This part closes the back of a servo motor, carries its floating bearing and surrounds the feedback unit. Positions are measured back from the motor's mounting face. Angles are seen from behind, and run from the right toward the top.

- Housing: joint face at 311, a cross 139 over the flats, bore 120, eight M6 threads on a 142.5 circle, 30° and 60° into each quarter.
- Bearing 25 x 52 x 15, from 298 to 313, with a wave washer behind it, 2.4 thick at 100 N. Its outer ring must slide. Radial load is 200 N.
- The winding head ends at 301.5, 83.4 inside. The coil links laid on it reach 304, and need 3 mm to earthed metal. A 20 mm shaft neck passes to the rear.
- Tacho stator: 78 across, front face at 328, turned for timing, then clamped by three M3 screws on a 67 circle at 30°, 150° and 270°. Its winding, 55.6 across, reaches forward to 322.5. Its board is 92 across.
- Signal receptacle: axis at 349, 21° to the right of the top; 26 mm square flange, holes 19.8 apart, spigot 19.8. An optional encoder may need the mirrored place.
- Removable cover: rim at 372, bore 120.3, four M4 screws on a 105 circle, on the diagonals.

IP65; 3,000 a year.

The shield combines a plate, a deep cup and a bearing hub, so I gravity die cast it in A356 and turn both sides.

The hub starts at 297, inside the winding head, which keeps the motor short. Its seat is 52.02, a sliding fit, and runs on to 315.4 for the wave washer. A 24 mm bore clears the shaft neck by 2 mm all round.

Three posts rise from the plate. One turning cut gives them a 78.1 pilot, 5 deep, and a shoulder at 328, so the tacho stator stays centred while it is turned.

A flat pad 63 from the axis seats the receptacle; a second pad, left as cast, mirrors it for the encoder. The M2.5 holes are blind, so they can't leak.

Both ends have O-ring spigots. The cover's is 120.1, an easy fit for hands in the field, and two notches under the seam take a screwdriver to lift the cover.

CAD program (build123d, mm):

```python
"""Rear shield."""

from math import cos, radians, sin, tan
from build123d import *

FLANGE_W = 140
TIE_PCD = 142.5
TIE_THREAD = 6
TIE_ANGLES = [quarter + angle for quarter in range(0, 360, 90) for angle in (30, 60)]
WALL_T = 6
RIBS = 6
RIB_T = 4
REAR_RIB_H = 4
CAST_STOCK, CAST_DRAFT, CAST_R = 1.5, 2, 3  # gravity die castings
DIE_DRAFT = 1
HOUSING_W, HOUSING_END_Z, FACE_W, CORNER_R = 139, 311, 90, 11
BAND_W, GROOVES, GROOVE_W, GROOVE_PITCH, GROOVE_DEPTH, GROOVE_R = 56, 3, 3.6, 5.7, 3, 0.8
BORE_D = 120
LEAD_IN = 0.6
SPIGOT_D, SPIGOT_L, SPIGOT_BORE = BORE_D - 0.04, 7, 110
COVER_BORE, COVER_SPIGOT_D = 120.3, 120.1
ORING_D = 117
ORING_GROOVE_W = 2.8
REAR_BEARING, REAR_BEARING_Z = (25, 52, 15), 298  # 6205-2RS, floating
WAVE_H = 2.4
SHEET_T = 0.5
BEARING_FIT = 0.01
SHIELD_PLATE_Z = HOUSING_END_Z + WALL_T
SEAM_Z = 372
SEAM_D = 125
CUP_BORE = 110
REAR_HUB_D, REAR_HUB_Z, REAR_HUB_END_Z, REAR_WEB_BORE = 64, 297, 320, 24
REAR_SEAT_Z = REAR_BEARING_Z + REAR_BEARING[2] + WAVE_H
CUP_END_Z = SEAM_Z + SPIGOT_L
PAD_TILT, PAD_W, PAD_H, PAD_END_Z, PAD_SEAT_H = 21, 28, 64.7, 364, 63
SPOT_D = 11
SPOT_DEPTH = 1
COVER_PCD = 105
COVER_THREAD = 4
COVER_DEPTH = 12
COVER_LUG_W = 9
PRY_ANGLES, PRY_L, PRY_W, PRY_DEPTH = (245, 295), 12, 6, 2  # two notches under the seam take a screwdriver that lifts the cover
PRY_R = (COVER_BORE + PRY_W) / 2
DIAGONALS = (45, 135, 225, 315)
SIGNAL_Z, SIGNAL_ANGLE = 349, 90 - PAD_TILT
SIGNAL_HOLES = 19.8
SIGNAL_THREAD = 2.5
SIGNAL_CUT_OUT = 20.2
SIGNAL_DEPTH = 5.5
TACHO_D = 78
TACHO_SHEETS = 16
TACHO_Z = 328
TACHO_PCD, TACHO_PILOT_D, TACHO_PILOT_L = 67, TACHO_D + 0.1, 5  # the stack turns in a pilot that is bored in three posts of the shield
POST_R, POST_L, POST_W, POST_ANGLES, POST_THREAD, POST_DEPTH = 37, 16, 10, (30, 150, 270), 3, 9
SPACER_L = 10
TACHO_L = TACHO_SHEETS * SHEET_T
BOARD_Z = TACHO_Z + TACHO_L + SPACER_L
TAP_DRILL = {2.5: 2.05, 3: 2.5, 4: 3.3, 6: 5, 8: 6.8}
CLEAR = {2.5: 2.8, 3: 3.4, 4: 4.5, 6: 6.6}
CHIP_ROOM = 0.5  # a blind hole is drilled this many diameters past its thread
FROM_BASE = (Align.CENTER, Align.CENTER, Align.MIN)
FROM_TOP = (Align.CENTER, Align.CENTER, Align.MAX)


def polar(r, angle):
    return r * cos(radians(angle)), r * sin(radians(angle))


def bolt_circle(pcd, angles, z=0):
    return [(*polar(pcd / 2, angle), z) for angle in angles]


def square(side):
    return [(x * side / 2, y * side / 2) for x, y in ((1, 1), (-1, 1), (-1, -1), (1, -1))]


def lean(height, draft=CAST_DRAFT):
    return height * tan(radians(draft))


def outline(*corners, plane=Plane.XZ):
    """A closed sketch through corners (u, v), or (u, v, radius) where they are rounded."""
    with BuildSketch(plane) as sketch:
        Polygon(*[corner[:2] for corner in corners], align=None)
        for u, v, radius in [corner for corner in corners if len(corner) == 3]:
            fillet(sketch.vertices().sort_by_distance((u, v, 0))[0], radius)
    return sketch.sketch


def tapped_hole(thread, depth):
    """A blind tapped hole along -Z, to be taken out of a piece."""
    with BuildPart() as hole:
        Cylinder(thread / 2, depth, align=FROM_TOP)
        Cylinder(TAP_DRILL[thread] / 2, depth + CHIP_ROOM * thread, align=FROM_TOP)
    return hole.part


def spigot_outline(z, way, d=SPIGOT_D):
    """Radius and Z along a spigot with its O-ring groove, from its root at z to its tip."""
    r, near, far = d / 2, (SPIGOT_L - ORING_GROOVE_W) / 2, (SPIGOT_L + ORING_GROOVE_W) / 2
    steps = [(r, 0), (r, near), (ORING_D / 2, near), (ORING_D / 2, far), (r, far), (r, SPIGOT_L - LEAD_IN), (r - LEAD_IN, SPIGOT_L)]
    return [(radius, z + way * along) for radius, along in steps]


def cross_outline(grooved):
    """The housing's section: four faces with a recess at each corner for the mounting bolts."""
    with BuildSketch() as cross:
        Rectangle(HOUSING_W, FACE_W)
        Rectangle(FACE_W, HOUSING_W)
        fillet(cross.vertices().sort_by_distance((0, 0, 0))[:4], CORNER_R)
        if grooved:
            with PolarLocations(HOUSING_W / 2, 4):
                with Locations(*[(0, side * ((BAND_W + GROOVE_W) / 2 + i * GROOVE_PITCH)) for side in (-1, 1) for i in range(GROOVES)]):
                    Rectangle(2 * GROOVE_DEPTH, GROOVE_W, mode=Mode.SUBTRACT)
        fillet([v for v in cross.vertices() if max(abs(v.X), abs(v.Y)) > FACE_W / 2 + CORNER_R + 1], GROOVE_R if grooved else 2 * GROOVE_R)
    return cross.sketch


def cast_ribs(z, way, r0, r1, height):
    """Radial ribs between a bearing hub and its spigot, standing on the wall at z."""
    with BuildPart() as ribs:
        with BuildSketch(Plane.XY.offset(z - way)):
            with PolarLocations((r0 + r1) / 2, RIBS, start_angle=180 / RIBS):
                Rectangle(r1 - r0 + 4, RIB_T + 2 * lean(height))
        extrude(amount=way * (height + 1), taper=CAST_DRAFT)
    return ribs.part


def screw_lug(width, root_z, top_z, draft):
    """A lug for a cover screw: round toward the axis, and running out into the wall along X."""
    reach = (BORE_D - COVER_PCD) / 2
    with BuildPart() as lug:
        for z, half in ((root_z, width / 2 + lean(abs(top_z - root_z), draft)), (top_z, width / 2)):
            with BuildSketch(Plane.XY.offset(z)):
                with BuildLine():
                    ThreePointArc((0, half), (-half, 0), (0, -half))
                    Polyline((0, -half), (reach, -half), (reach, half), (0, half))
                make_face()
        loft()
    return lug.part


def radial_plane(angle, r, z):
    """A plane that faces outward at that angle; its y runs toward the motor's mounting face."""
    return Plane((*polar(r, angle), z), x_dir=(*polar(1, angle - 90), 0), z_dir=(*polar(1, angle), 0))


def shield_casting():
    s, face, wall = CAST_STOCK, HOUSING_END_Z, SHIELD_PLATE_Z
    rim, hub, end, seat = face - SPIGOT_L - s, REAR_HUB_Z - s, CUP_END_Z + s, REAR_BEARING[1] / 2 - s
    root, inside, web = SEAM_D / 2 + lean(SEAM_Z - wall), CUP_BORE / 2 - lean(end - wall, DIE_DRAFT), REAR_WEB_BORE / 2 - s
    with BuildPart() as casting:
        extrude(Plane.XY.offset(face - s) * cross_outline(grooved=False), amount=WALL_T + s, taper=CAST_DRAFT)
        for angle in (SIGNAL_ANGLE, 180 - SIGNAL_ANGLE):  # pads for the feedback receptacle and for an optional encoder's
            with BuildSketch(Plane.XY.offset(wall - 1)):
                with Locations(Rot(0, 0, angle) * Pos(PAD_H - 4, 0)):
                    Rectangle(8, PAD_W + 2 * lean(PAD_END_Z - wall, DIE_DRAFT))
            extrude(amount=PAD_END_Z - wall + 1, taper=DIE_DRAFT)
        with Locations((0, 0, wall)):
            Cylinder(CUP_BORE / 2 + 1, 2 * (end - wall), mode=Mode.SUBTRACT)
        revolve(outline(
            (BORE_D / 2 + s + lean(SPIGOT_L + 1), face - s + 1), (BORE_D / 2 + s, rim), (SPIGOT_BORE / 2, rim), (SPIGOT_BORE / 2 - lean(face - rim), face, CAST_R),
            (REAR_HUB_D / 2 + lean(face - hub), face, CAST_R), (REAR_HUB_D / 2, hub), (seat, hub), (seat - lean(REAR_SEAT_Z - REAR_HUB_Z), REAR_SEAT_Z - s, 1),
            (web - lean(WALL_T), REAR_SEAT_Z - s), (web, REAR_HUB_END_Z), (REAR_HUB_D / 2 - 3, REAR_HUB_END_Z), (REAR_HUB_D / 2 + 2, wall),
            (inside, wall, CAST_R), (CUP_BORE / 2, end), (SEAM_D / 2 - lean(end - SEAM_Z), end), (root, wall, CAST_R / 2), (root + 2, wall), (root + 2, face - s + 1)), Axis.Z)
        add(cast_ribs(face, -1, REAR_HUB_D / 2, SPIGOT_BORE / 2, REAR_RIB_H))
        with BuildSketch(Plane.XY.offset(wall - 1)):  # posts for the tacho stator
            with PolarLocations(POST_R, len(POST_ANGLES), start_angle=POST_ANGLES[0]):
                SlotOverall(POST_L + 2 * lean(TACHO_Z - wall), POST_W + 2 * lean(TACHO_Z - wall))
        extrude(amount=TACHO_Z + TACHO_PILOT_L + s - wall + 1, taper=CAST_DRAFT)
        with PolarLocations(COVER_PCD / 2, 4, start_angle=DIAGONALS[0]):
            add(screw_lug(COVER_LUG_W, wall - 1, end, DIE_DRAFT))
    return casting.part


def tacho_pilot_outline():
    """Radius and Z along the posts: their ends, the lead-in, the pilot and the shoulder on which the stack is clamped."""
    r, top = TACHO_PILOT_D / 2, TACHO_Z + TACHO_PILOT_L
    return [(POST_R + POST_L / 2 + 1, top), (r + LEAD_IN, top), (r, top - LEAD_IN), (r, TACHO_Z), (POST_R - POST_L / 2 - 1, TACHO_Z)]


far, face, seat = FLANGE_W, HOUSING_END_Z, REAR_BEARING[1] / 2 + BEARING_FIT
pad = radial_plane(SIGNAL_ANGLE, PAD_SEAT_H, SIGNAL_Z)
with BuildPart() as shield:
    add(shield_casting())
    # Joint face and spigot; spigot for the cover; sliding seat of the floating bearing
    revolve(outline((far, face), *spigot_outline(face, -1), (SPIGOT_BORE / 2 - 2, face - SPIGOT_L), (SPIGOT_BORE / 2 - 2, face - far), (far, face - far)), Axis.Z, mode=Mode.SUBTRACT)
    revolve(outline((far, SEAM_Z), *spigot_outline(SEAM_Z, 1, COVER_SPIGOT_D), (0, CUP_END_Z), (0, face + far), (far, face + far)), Axis.Z, mode=Mode.SUBTRACT)
    revolve(outline((0, face - far), (REAR_HUB_D / 2 + 2, face - far), (REAR_HUB_D / 2 + 2, REAR_HUB_Z), (seat + LEAD_IN, REAR_HUB_Z), (seat, REAR_HUB_Z + LEAD_IN), (seat, REAR_SEAT_Z),
                    (REAR_WEB_BORE / 2, REAR_SEAT_Z), (REAR_WEB_BORE / 2, BOARD_Z), (0, BOARD_Z)), Axis.Z, mode=Mode.SUBTRACT)
    with Locations(*bolt_circle(TIE_PCD, TIE_ANGLES, SHIELD_PLATE_Z - SPOT_DEPTH)):
        Hole(CLEAR[TIE_THREAD] / 2, WALL_T)
        Cylinder(SPOT_D / 2, WALL_T, align=FROM_BASE, mode=Mode.SUBTRACT)
    pilot = tacho_pilot_outline()
    revolve(outline(*pilot, (pilot[-1][0], BOARD_Z), (pilot[0][0], BOARD_Z)), Axis.Z, mode=Mode.SUBTRACT)
    with Locations(*bolt_circle(TACHO_PCD, POST_ANGLES, TACHO_Z)):
        add(tapped_hole(POST_THREAD, POST_DEPTH), mode=Mode.SUBTRACT)
    with BuildSketch(Plane.XY.offset(SEAM_Z)):
        with Locations(*[Rot(0, 0, angle) * Pos(PRY_R, 0) for angle in PRY_ANGLES]):
            SlotOverall(PRY_L, PRY_W, rotation=90)
    extrude(amount=-PRY_DEPTH, mode=Mode.SUBTRACT)
    with Locations(*bolt_circle(COVER_PCD, DIAGONALS, CUP_END_Z)):
        add(tapped_hole(COVER_THREAD, COVER_DEPTH), mode=Mode.SUBTRACT)
    with Locations(pad):
        Box(2 * PAD_W, 2 * (PAD_END_Z - SIGNAL_Z) + 2, CAST_R, align=FROM_BASE, mode=Mode.SUBTRACT)
        Hole(SIGNAL_CUT_OUT / 2, 2 * WALL_T)
        with Locations(*square(SIGNAL_HOLES)):
            add(tapped_hole(SIGNAL_THREAD, SIGNAL_DEPTH), mode=Mode.SUBTRACT)

result = shield.part
```
